In a slit valve the gate is screwed to a tongue on the stem, and small errors add up differently in each valve. This piece goes between the two and sets how hard the 7 mm high rubber seal is squeezed. The gap to fill is 0.5 mm nominally and anything from 0.3 to 0.8 in practice; it is found on a dummy seat.

Measured from the gate's middle, the socket in the gate is 40 mm wide with 6 mm corners. It ends 17 mm above and is open at the gate's lower edge, 36 mm below. The tongue locates on the socket's flanks and upper end. Two M8 screws pass through on the centre line, 6 mm above and 18 mm below.

The shut gate presses on it with up to 6.6 kN. It sits in vacuum at 1e-7 mbar and is baked at 150 °C. One goes into each of 400 valves a year.

A flat plate is enough, because only its thickness matters. It is laser cut from 316L sheet, 0.5 mm nominally, and the same outline is cut from other gauges between 0.3 and 0.8. A step of 0.1 mm changes the squeeze by at most 0.1/7 = 1.4%.

Stainless sheet neither outgasses like plastic nor creeps under the load. The gate adds little pressure: 6,600 N on about 1,560 mm² is 4.2 MPa.

The outline is 39 x 44 mm with 6 mm corners. That leaves 0.5 mm at each flank of the socket and 1 mm at its end, so the shim cannot hold the tongue off the faces that locate the gate. Two 9 mm holes, 24 mm apart, clear the M8 screws.

The part in build123d (millimetres):

```python
"""Gate shim."""

from build123d import *

TONGUE_W = 40
SOCKET_R = 6
GATE_SCREWS = (-18, 6)
SHIM_T, SHIM_H = 0.5, 44  # picked from 0.3 to 0.8 to set the squeeze on a dummy seat
CLEAR = {3: 3.4, 5: 5.5, 6: 6.6, 8: 9, 10: 11}


def shim_outline():
    with BuildSketch() as outline, Locations((0, sum(GATE_SCREWS) / 2)):
        RectangleRounded(TONGUE_W - 1, SHIM_H, SOCKET_R)
    return outline.sketch


with BuildPart() as shim:
    extrude(shim_outline(), amount=SHIM_T)
    with Locations(*[(0, z) for z in GATE_SCREWS]):
        Hole(CLEAR[8] / 2)

result = shim.part
```
